The robot's white helmet should look like a police rider's, with a dark vent on each side of the crown. They're for looks only; no air goes through the shell. This is the left one.

Measure from the head's centreline and its nod axis, x left and y back, seen from above. The vent should lie between x = 25 and 85, y = -120 and -55. The shell there is a smooth dome: its outline is 174 mm wide at 1,769 mm above the floor and 124 mm wide at 1,788, and its front lies at y = -120 and -90 at those heights. The raised visor sweeps over this place, so stay within 4 mm of the shell.

It sits in sun and wind and must not lift at its edges. 50 a year.

The underside must match a dome, so I take the shell's own surface and offset it. With 50 a year and no two corners square, it is printed in PA12 and dyed black.

The piece is a solid pad 2.4 mm thick. Its underside stands 0.1 mm off the shell, which leaves an even film of glue over the whole face; screws would show, and would go through the shell. The top is 2.5 mm above the shell, inside the 4 mm that the visor allows.

From above it is a slanted four-sided shape, about 58 mm long. It starts 20 mm wide at the front and narrows to 14 mm as it runs back and outward, so it reads as an air scoop. The corners are rounded to 3 mm, which leaves no sharp point where an edge could start to peel.

The model, in CadQuery:

```python
"""Helmet vent left."""

import math
import cadquery as cq

UP = cq.Vector(0, 0, 1)
HELMET = ((1535, -107, 107, -128, 84, 2.3), (1572, -118, 118, -145, 110, 2.3), (1625, -124, 124, -157, 132, 2.3), (1680, -123, 123, -160, 134, 2.25),
          (1728, -112, 112, -149, 121, 2.2), (1752, -100, 100, -135, 109, 2.2), (1769, -87, 87, -120, 102, 2.2), (1780, -75, 75, -106, 104, 2.2),
          (1788, -62, 62, -90, 88, 2.15), (1798, -40, 40, -62, 46, 2.1), (1804, -10, 10, -23, 1, 2))  # behind, the crown runs out in a ducktail
PARTING = (0, -12)  # x and y of the widest lines


def even(rows):
    """Closer rows, on curves that pass through the given ones and never overshoot them."""
    steps = [math.hypot(b[0] - a[0], max(abs(v - u) for u, v in zip(a[1:5], b[1:5]))) ** 0.5 for a, b in zip(rows, rows[1:])]
    rates = [[(v - u) / h for u, v in zip(a, b)] for a, b, h in zip(rows, rows[1:], steps)]
    slopes = [rates[0], *([2 * p * q / (p + q) if p * q > 0 else 0 for p, q in zip(a, b)] for a, b in zip(rates, rates[1:])), rates[-1]]
    run, out, count = [sum(steps[:i]) for i in range(len(steps) + 1)], [], 2 * len(rows) + 4
    for i in range(count):
        s = run[-1] * i / (count - 1)
        k = min(sum(r <= s for r in run), len(steps)) - 1
        t, h = (s - run[k]) / steps[k], steps[k]
        out.append([(1 + 2 * t) * (1 - t) ** 2 * a + t * (1 - t) ** 2 * h * p + t * t * (3 - 2 * t) * b + t * t * (t - 1) * h * q
                    for a, b, p, q in zip(rows[k], rows[k + 1], slopes[k], slopes[k + 1])])
    return out


def girth(z, x0, x1, y0, y1, n, x, y, count=32):
    """Points round one row. The widest lines lie on x and y, where the halves part."""
    points = []
    for k in range(count):
        turn = (k + 3.5) * math.tau / count
        c, s = math.cos(turn), math.sin(turn)
        r = (abs(c) ** n + abs(s) ** n) ** (-1 / n)
        points.append(cq.Vector(x + r * c * (x1 - x if c > 0 else x - x0), y + r * s * (y1 - y if s > 0 else y - y0), z))
    return points


def body(rows, depth):
    """The solid whose face lies this deep under the skin of these rows; its top sinks as well."""
    grid, wires = [girth(*row, *PARTING) for row in even(rows)], []
    for i, ring in enumerate(grid):
        below, above, points = grid[max(i - 1, 0)], grid[min(i + 1, len(grid) - 1)], []
        for k, p in enumerate(ring):
            out = (ring[(k + 1) % len(ring)] - ring[k - 1]).cross(above[k] - below[k]).normalized()
            level = cq.Vector(out.x, out.y, 0)
            if ring is above:
                out = level + UP
            elif ring is below:
                out = level * (1 / level.Length ** 2)
            points.append(p - out * depth)
        edge = cq.Edge.makeSpline(points, periodic=True, parameters=list(range(len(ring) + 1)))
        wires.append(cq.Wire.assembleEdges([edge]))
    return cq.Solid.makeLoft(wires)


BIG = 2000

corners = [(30, -112), (50, -108), (78, -62), (64, -60)]
outline = cq.Sketch().polygon([*corners, corners[0]]).vertices().fillet(3)

result = (
    cq.Workplane("XY", origin=(0, 0, 1720))
    .placeSketch(outline)
    .extrude(BIG)
    .intersect(cq.Workplane(obj=body(HELMET, -2.5)))
    .cut(cq.Workplane(obj=body(HELMET, -0.1)))
)
```
